A robot's left wheel drive swings in this case. Millimetres: x left of the robot's middle, y forward and z up from the axle.
- Axle bushes 8 x 4, from x 99.5 and 112.
- Two 2 mm gear pins and the motor: 19.5, 34.5 and 49.5 from the axle, on a line rising 10° forward. Motor face x 109.5, boss 6.2, M2.5 threads 17 apart across the line.
- Gears: x 111.2 to 121.8, up to 32 across. A lid closes x 122, on three 2.6 x 8 thread-forming screws.
- Pivot pin: y 56, z -10.5, 3.2 across outboard of x 96.2. The ear that carries it ends at x 96.
- Spring hook: x 116.5, y 51, z 26; 9.4 N backward.
- Stops at x 110 to 113: y -4 to 2, z 32.7 after 1.2° up; a curb behind y -21.4, z -13.5 after 32° down.
- Switch lever ending at x 107.9, y 49.6, z -13.5; released 18 down.
- Wheel: 65 across, up to x 106.3, hollow to 52 across outboard of x 99.3.
- Tyre load 23 N at x 97.6.
- Grit, hair.
- 100,000 yearly.

All shafts sit in one ABS moulding, so the mould sets the gear centres and nobody adjusts them. The walls are 1.6 mm, drawn as a belt round axle, pivot and motor.

The bush centres are 12.5 mm apart, and the tyre's load acts 4 mm inboard of the inner one. 23 N at the tyre therefore puts 23 x 16.4 / 12.5 = 30 N on that bush, or 1.9 MPa on its 4 x 4 mm. A boss reaches inboard to hold it inside the wheel.

The moving contacts are moulded on. One 3 mm thick horn meets the upper stop with its back and the curb with its nose. A cam round the pivot holds the switch lever in and lets go as the wheel drops. The spring hooks on a 4 mm peg, and a 1 mm barb keeps it there. A small slide in the mould forms the barb.

The part in build123d (millimetres):

```python
"""Left gear case, mirrored from the right one.

x points forward from the robot's middle, y up from the floor and z to the robot's right.
The axle runs at x 4, y 32.5; the brief's x is -z here.
"""

import math
from functools import cache
from build123d import *

SIDES = (1, -1)  # either side of the arm's line
WALL, DRAFT, FINE_DRAFT = 2.0, 1.0, 0.6
CORNER_R = WALL / 2
GAP = 0.2  # between the pivot's tube and the ear beside it
PRESS, KNURL_PRESS = 0.08, 0.05  # interference of bushes, and of knurled pins under their crests, in plastic
GATE_ROOM = 0.5  # depth of the reliefs that clear a neighbour's gate mark
SMALL_PILOT = 2.1
SMALL_BOSS = 5.4
PIN = 2.0
CURB = 19
TYRE_R = 32.5
AXLE = (4, TYRE_R)
AXLE_D = 4
SPIGOT_D = 3.2  # the pivot pin's knurled end, which stops on a shoulder
PIVOT = (60, 22)
PIVOT_BOSS = 8.4
DROP = 32
ARM_ANGLE, PIVOT_GRIP = 10, 8
STAGES = ((0.6, 13, 52), (0.5, 12, 48), (0.5, 12, 48))  # module, pinion, wheel, from the axle to the motor
CENTRES = [sum(m * (a + b) / 2 for m, a, b in STAGES[:k]) for k in range(4)]
CASE_IN, CASE_WALL, CASE_SEAM, CASE_END_R, CASE_NOSE_R = 109.5, 1.6, 122, 18.3, 13
THRUST_D, GEAR_GATE_R = 3.8, 2.7  # the collars that the small gears run against, and their gate marks outside these
GEAR_PIN_IN = 109.2
CASE_SCREWS = ((27, 14), (38, -19), (-4, 19.6))  # along and across the arm
BUSH_D, BUSH_L, BUSH_X = 8, 4, (99.5, 112)
MOTOR_SCREW = 8.5
PEG = (55, 58.5)
PEG_D = 4
SPRING_X = 116.5
PEG_BARB, PEG_BARB_X, PEG_LEAD = 1, SPRING_X + 1, 10  # a barb keeps the front hook on its peg
EARS_X, EAR_W, LUG_T, ARM_TOP = (78, 93), 3, 3, 64
DROP_SWITCH = (102.5, 47.5, 14.5, 0)
CAM_ANGLES = (200, 217)
SW_HY = 5.3  # lever's hinge above the mounting holes
SW_REACH = 10.8  # lever's length from its hinge
SW_WIDE = 3.2  # lever width
SW_T = 5.8  # case thickness
SW_PRESSED = 3.5  # the lever's slope when it is held in
CUT = Mode.SUBTRACT


def polar(r, angle, centre=(0, 0)):
    return centre[0] + r * math.cos(math.radians(angle)), centre[1] + r * math.sin(math.radians(angle))


def disc(d, *centres):
    with BuildSketch(mode=Mode.PRIVATE) as sketch:
        with Locations(*(centres or [(0, 0)])):
            Circle(d / 2)
    return sketch.sketch


def poly(points):
    """A closed outline; a third number rounds that corner."""
    area = sum(a[0] * b[1] - b[0] * a[1] for a, b in zip(points, [*points[1:], points[0]]))
    with BuildSketch(mode=Mode.PRIVATE) as sketch:
        Polygon(*[p[:2] for p in (points if area > 0 else points[::-1])], align=None)
        for x, y, r in (p for p in points if len(p) > 2):
            fillet(sketch.vertices().sort_by_distance((x, y, 0))[0], r)
    return sketch.sketch


def sector(r0, r1, a0, a1, centre=(0, 0)):
    with BuildSketch(mode=Mode.PRIVATE) as sketch:
        with BuildLine():
            inner, outer = (CenterArc(centre, r, a0, a1 - a0) for r in (r0, r1))
            Line(inner @ 0, outer @ 0)
            Line(inner @ 1, outer @ 1)
        make_face()
    return sketch.sketch


def tangents(a, ra, b, rb):
    """The ends of the line that touches two circles, on the right of the way from a to b."""
    way = math.degrees(math.atan2(b[1] - a[1], b[0] - a[0])) - math.degrees(math.acos((ra - rb) / math.dist(a, b)))
    return polar(ra, way, a), polar(rb, way, b), way


def belt(*circles):
    """The outline of a belt round circles (centre, radius), given anticlockwise."""
    runs = [tangents(*a, *b) for a, b in zip(circles, [*circles[1:], circles[0]])]
    with BuildSketch(mode=Mode.PRIVATE) as sketch:
        with BuildLine():
            for (centre, r), before, after in zip(circles, [runs[-1], *runs], runs):
                ThreePointArc(before[1], polar(r, before[2] + (after[2] - before[2]) % 360 / 2, centre), after[0])
                Line(after[0], after[1])
        make_face()
    return sketch.sketch


def grown(sketch, by):
    with BuildSketch(mode=Mode.PRIVATE) as result:
        add(sketch)
        offset(amount=by, kind=Kind.INTERSECTION)
    return result.sketch


def on_level(edge, *levels):
    return any(all(abs((edge @ t).Z - z) < 0.01 for t in (0, 0.5, 1)) for z in levels)


def sharp_edges(part, inside=True, room=0):
    """The edges at which two faces meet in a sharp inside corner, or in an outside one; both faces run on for so much room."""
    seen, found = {}, ShapeList()
    for face in part.faces():
        for edge in face.edges():
            if (other := seen.setdefault(edge, face)) is not face:
                at, way = edge @ 0.5, edge % 0.5
                a, b = face.normal_at(at), other.normal_at(at)
                if 40 < a.get_angle(b) < 140 and (a.cross(b).dot(way) < 0) == inside:
                    if not room or all(f.distance_to(at + v * room) < 0.2 for f, v in ((face, a.cross(way)), (other, way.cross(b)))):
                        found.append(edge)
    return found


def prism(sketch, z0, z1, draft=DRAFT, mode=Mode.ADD, on=Plane.XY, edge=0):
    """Extrudes a sketch from z0 to z1; it narrows on the way by the draft, and edge rounds its far end."""
    way, solids = Vector(0, 0, z1 - z0), []
    for face in sketch.faces():
        solid = Solid.extrude(face.moved(Pos(0, 0, z0)), way)
        if draft:
            walls = [f for f in solid.faces() if abs(f.normal_at().Z) < 0.5]
            solid = solid.draft(walls, Plane((0, 0, z0), z_dir=way), draft)
        if edge:
            solid = solid.fillet(edge, solid.edges().filter_by(lambda e: on_level(e, z1)))
        solids.append(solid.moved(on.location))
    add(solids, mode=mode)


def bore(sketch, z0, z1, on=Plane.XY):
    prism(sketch, z0, z1, 0, CUT, on)


def turned(profile, mode=Mode.ADD, at=((0, 0),), on=Plane.XY):
    """Revolves a profile of (r, z) about z."""
    solid = Solid.revolve(poly(profile).face().moved(Plane.XZ.location), 360, Axis.Z)
    add([solid.moved(on.location * Pos(*p)) for p in at], mode=mode)


def on_arm(along, across=0):
    return polar(across, ARM_ANGLE + 90, polar(along, ARM_ANGLE, AXLE))


def swung(point, by):
    """Where a point of the wheel arm lies when the arm has dropped by so many degrees."""
    angle = math.degrees(math.atan2(point[1] - PIVOT[1], point[0] - PIVOT[0]))
    return polar(math.dist(point, PIVOT), angle + by, PIVOT)


TUBE_END = EARS_X[1] + EAR_W + GAP


def case_outline():
    return belt((AXLE, CASE_END_R), (PIVOT, PIVOT_BOSS / 2), (on_arm(CENTRES[3]), CASE_NOSE_R))


def case_screws():
    return [on_arm(*p) for p in CASE_SCREWS]


def gear_pins():
    return [on_arm(u) for u in CENTRES[2:0:-1]]


def gate_track(pin):
    return disc(2 * GEAR_GATE_R + 2.4, pin) - disc(THRUST_D, pin)


def spring_lug():
    return belt((PEG, PEG_D / 2 + 1.5), ((PEG[0] - 1, PEG[1] - 8), 5.5))


def stop_horn():
    """Its back meets the upper stop when the arm is up, its nose the curb when the wheel hangs."""
    tip, throat = (swung((y, CURB), -DROP) for y in (-20, -16.6))
    return poly([throat, tip, (tip[0] + 1.2, ARM_TOP), (7, ARM_TOP), (14, 46), (1.5, 47.5), (1.5, 55.5)])


def switch_cam():
    """Holds the drop switch in over a step; it lets go when the wheel hangs about 18 mm down, and leaves its lever at 27."""
    lever_edge = (DROP_SWITCH[1] + SW_HY + SW_REACH * math.sin(math.radians(SW_PRESSED)) + 0.14, DROP_SWITCH[2] + (SW_T + SW_WIDE) / 2)
    return sector(3, math.dist(lever_edge, PIVOT), *CAM_ANGLES, PIVOT)


def case_room():
    bosses = disc(SMALL_BOSS + 0.1, *case_screws()) + disc(PIVOT_BOSS + 1, PIVOT)
    with BuildSketch(mode=Mode.PRIVATE) as room:
        add(grown(case_outline(), -CASE_WALL) - bosses)
        fillet([v for v in room.vertices() if bosses.distance_to(v) < 0.01], CORNER_R + GAP)
    return room.sketch


@cache
def make_right_gear_case():
    floor, motor = CASE_IN + CASE_WALL, on_arm(CENTRES[3])
    with BuildPart() as case:
        prism(case_outline() + disc(SMALL_BOSS, *case_screws()), CASE_SEAM, CASE_IN, FINE_DRAFT)
        prism(case_room(), CASE_SEAM, floor, FINE_DRAFT, CUT, edge=CASE_WALL / 2)
        bore(disc(5.2, *[on_arm(CENTRES[3], s * MOTOR_SCREW) for s in SIDES]), floor, floor + 1)  # flats under the heads of the motor's screws
        prism(disc(BUSH_D + 3.6, AXLE), CASE_IN, BUSH_X[0])
        prism(disc(BUSH_D + 3.6, AXLE), floor, BUSH_X[1] + BUSH_L)
        fillet([e for e in sharp_edges(case.part) if math.dist(tuple(e @ 0.5)[:2], AXLE) < BUSH_D], CASE_WALL / 2)
        prism(disc(PIVOT_BOSS - 0.4, PIVOT), CASE_IN, TUBE_END, FINE_DRAFT)
        prism(switch_cam(), CASE_IN, CASE_IN - 4, FINE_DRAFT)
        prism(spring_lug() + stop_horn() - grown(case_outline(), -0.8), CASE_IN + LUG_T, CASE_IN)
        prism(disc(PEG_D, PEG), PEG_BARB_X, CASE_IN + LUG_T, -FINE_DRAFT)
        prism(belt((PEG, PEG_D / 2), ((PEG[0] + PEG_BARB, PEG[1]), PEG_D / 2)), PEG_BARB_X, PEG_BARB_X + CASE_WALL, PEG_LEAD)
        fillet([e for e in sharp_edges(case.part) if on_level(e, CASE_IN + LUG_T)], CASE_WALL / 2)
        seat = (BUSH_D - PRESS) / 2
        for mouth, inward in ((BUSH_X[0], 1), (BUSH_X[1] + BUSH_L, -1)):
            turned([(r, mouth + inward * depth) for r, depth in ((0, 0), (seat + 0.2, 0), (seat, 1.1), (seat, BUSH_L), (0, BUSH_L))], CUT, [AXLE])
        prism(disc(AXLE_D + 1.6, AXLE), CASE_IN + 1, BUSH_X[1], -DRAFT, CUT)
        prism(disc(AXLE_D + 1.6, AXLE), CASE_IN + 1, BUSH_X[0] + BUSH_L, -DRAFT, CUT)
        bore(disc(6.3, motor) + disc(2.8, on_arm(CENTRES[3], MOTOR_SCREW), on_arm(CENTRES[3], -MOTOR_SCREW)), BUSH_X[0], CASE_SEAM)
        prism(disc(4.2, *gear_pins()), CASE_IN, GEAR_PIN_IN - 0.6)
        bore(disc(PIN + 0.03, *gear_pins()), GEAR_PIN_IN, CASE_SEAM)
        prism(gate_track(gear_pins()[0]), floor, floor - GATE_ROOM, 5, CUT)
        grip, step = (SPIGOT_D - KNURL_PRESS) / 2, TUBE_END + PIVOT_GRIP
        turned([(0, TUBE_END), (grip + 0.2, TUBE_END), (grip, TUBE_END + 0.5), (grip, step), (0, step)], CUT, [PIVOT])
        prism(disc(SPIGOT_D + 0.8, PIVOT), CASE_SEAM, step, FINE_DRAFT, CUT)
        prism(disc(SMALL_PILOT + 0.05, *case_screws()), CASE_SEAM, CASE_SEAM - 7, FINE_DRAFT, CUT)
    return case.part


part = make_right_gear_case()
plane = Plane.XY

with BuildPart() as other:
    add(part)
    mirror(about=plane, mode=Mode.REPLACE)

result = other.part
```
